Please design the cover that closes the outer end of a pulley housing on a bench-top slide. It keeps fingers and dust away from a running belt. It carries no load beyond a knock.

Datum is the pulley's axis, seen from the end. The housing's end face is flat, 42 wide, from 28 below to 23 above. Its opening is 20 wide and reaches 19.5 above and below. Two screw heads, sunk in 7.5 mm counterbores at (±15, −22.5), should be hidden too. M3 threads are at (±13, 20) and (±6.5, −23), for socket heads 5.5 mm across.

At one end of the slide a flat plate with the same holes lies in between. The cover may stand out 10 mm. We need 600 a year, indoors, and both ends must look alike.

A flat 1.5 mm sheet would cover the opening, but at 42 × 51 mm it would feel flimsy. I raise the middle into a shallow dome instead, curved to an 80 mm radius and 6 mm high at its crown. It stiffens the cover without adding thickness.

At 600 a year a simple mould is worth having, so the part is ABS and pulls straight out of two halves. The wall stays at 1.5 mm over flange and dome, because the core follows the outside. The sides have 2° of draft.

The flange matches the housing's end and hides the sunk heads. The dome ends at 18 below and 13 above the axis, which leaves room round all four screw heads. A 16 mm rib runs up from it between the upper two. Four 3.4 mm holes take the screws.

CAD program (CadQuery, mm):

```python
"""End cap."""

import cadquery as cq

CLEAR = {2: 2.4, 3: 3.4, 4: 4.5, 5: 5.5, 6: 6.6}  # clearance holes, by thread
RAIL_W = 42
AXIS_H = 28  # pulley axes
BLOCK_H = 51
BLOCK_R = 1
BLOCK_TOP = BLOCK_H - AXIS_H
END_SCREWS_TOP, END_SCREWS_LOW = [(-13, 20), (13, 20)], [(6.5, -23), (-6.5, -23)]
END_SCREWS = END_SCREWS_TOP + END_SCREWS_LOW
END_CAP_T, END_CAP_CROWN, END_CAP_R, CROWN_Z = 1.5, 6, 80, -1.5
DOME_Z, DOME_INSET, RIB_W, DRAFT, MOULD_R = (-18, 13), 0.7, 16, 2, 0.45


def end_cap_dome(wall):
    """The bulge of an end cap and the rib between its upper screws; with a wall, the room inside them."""
    x, rib_x = RAIL_W / 2 - DOME_INSET - wall, RIB_W / 2 - wall
    low, high = DOME_Z[0] + wall, DOME_Z[1] - wall
    rib_top = BLOCK_TOP - DOME_INSET - wall
    plan = (
        cq.Sketch()
        .polygon(
            [
                (-x, low),
                (x, low),
                (x, high),
                (rib_x, high),
                (rib_x, rib_top),
                (-rib_x, rib_top),
                (-rib_x, high),
                (-x, high),
                (-x, low),
            ]
        )
        .vertices()
        .fillet(1.2)
    )
    crown = (
        cq.Workplane("YZ", origin=(-RAIL_W, CROWN_Z, END_CAP_CROWN - END_CAP_R))
        .circle(END_CAP_R - wall)
        .extrude(2 * RAIL_W)
    )
    dome = (
        cq.Workplane("XY", origin=(0, 0, 0 if wall else END_CAP_T))
        .placeSketch(plan)
        .extrude(END_CAP_CROWN, taper=DRAFT)
        .intersect(crown)
    )
    if wall:
        dome = dome.faces(">Z").edges().fillet(MOULD_R)
    return dome


plate = cq.Sketch().rect(RAIL_W, BLOCK_H).vertices().fillet(BLOCK_R)
cap = (
    cq.Workplane("XY", origin=(0, BLOCK_H / 2 - AXIS_H, 0))
    .placeSketch(plate)
    .extrude(END_CAP_T, taper=DRAFT)
    .union(end_cap_dome(0))
)
dome_foot = cap.faces("|Z").faces(">Z").val().innerWires()[0]
cap = cap.newObject(dome_foot.Edges()).fillet(MOULD_R)
cap = cap.cut(end_cap_dome(END_CAP_T))
screw_holes = cq.Workplane("XY").pushPoints(END_SCREWS).circle(CLEAR[3] / 2).extrude(END_CAP_CROWN, both=True)

result = cap.cut(screw_holes)
```
